The rotator box of a timber grapple has a nose at the front, which shields the foot of a 112 mm wide valve block; this piece closes each side of it. From the rotator's axis and the turning frame's top, a bent front sheet spans 64 mm to either side of the middle. Its outer faces lie 218 mm forward and at heights of 152 and 9 mm, joined by bends of 14 mm outside radius. At the rear the piece meets the box's front wall, which stands 117 to 125 mm forward and ends 70 mm from the middle. A bearing ring of 300 mm diameter turns behind the nose, up to 44 mm height, and must not be touched. Knocks from branches are the only load. Yearly need: 300.

Between the front sheet's end at 64 mm and the front wall's end at 70 mm there is room for exactly one 6 mm plate, so that is the thickness. It also leaves 8 mm beside the valve block. Mild steel, laser cut, needs no bend here.

The front outline follows the bent sheet, with the same 14 mm corners, so the two lie flush for welding.

The lower rear corner is cut away because of the turning ring. Behind 142 mm forward the edge stays at 46 mm height, 2 mm over the ring. From there it slopes down to 9 mm height at 158 mm forward. At this distance from the middle the ring reaches only 136 mm forward, so about 6 mm stays free.

CAD program (build123d, mm):

```python
"""Nose side, drawn lying flat: x runs to the rear from the rotator's axis, y up from the turning frame's top, z through the plate's thickness."""

import math
from build123d import *

RING_H = 44
BOX_T = 6
BOX_BOTTOM = RING_H + 2
FRONT_WALL_Y = -125
FRONT_WALL_T = 8
BOX_FRONT_IN = FRONT_WALL_Y + FRONT_WALL_T
NOSE_FRONT = -218
NOSE_TOP = 152
NOSE_BOTTOM = 9
NOSE_BEND = 8


def corner(before, point, after):
    """Start, middle and end of the arc that rounds a corner (x, y, radius)."""
    at = Vector(*point[:2])
    if len(point) < 3:
        return at, at, at
    a, b = (Vector(*before[:2]) - at).normalized(), (Vector(*after[:2]) - at).normalized()
    half, radius = math.acos(a.dot(b)) / 2, point[2]
    return at + a * (radius / math.tan(half)), at + (a + b).normalized() * (radius / math.sin(half) - radius), at + b * (radius / math.tan(half))


def outline(points):
    """A face through the points; a third number rounds that corner."""
    corners = [corner(points[k - 1], point, points[(k + 1) % len(points)]) for k, point in enumerate(points)]
    edges = []
    for (_, _, last), (start, middle, end) in zip(corners[-1:] + corners, corners):
        edges.append(Edge.make_line(last, start))
        if start != end:
            edges.append(Edge.make_three_point_arc(start, middle, end))
    face = Face(Wire(edges))
    return face if face.normal_at().Z > 0 else -face


rear, radius = BOX_FRONT_IN, NOSE_BEND + BOX_T
with BuildPart() as part:
    extrude(outline([(rear, BOX_BOTTOM), (rear, NOSE_TOP), (NOSE_FRONT, NOSE_TOP, radius), (NOSE_FRONT, NOSE_BOTTOM, radius), (-158, NOSE_BOTTOM, 6), (-142, BOX_BOTTOM, 6)]), BOX_T)

result = part.part
```
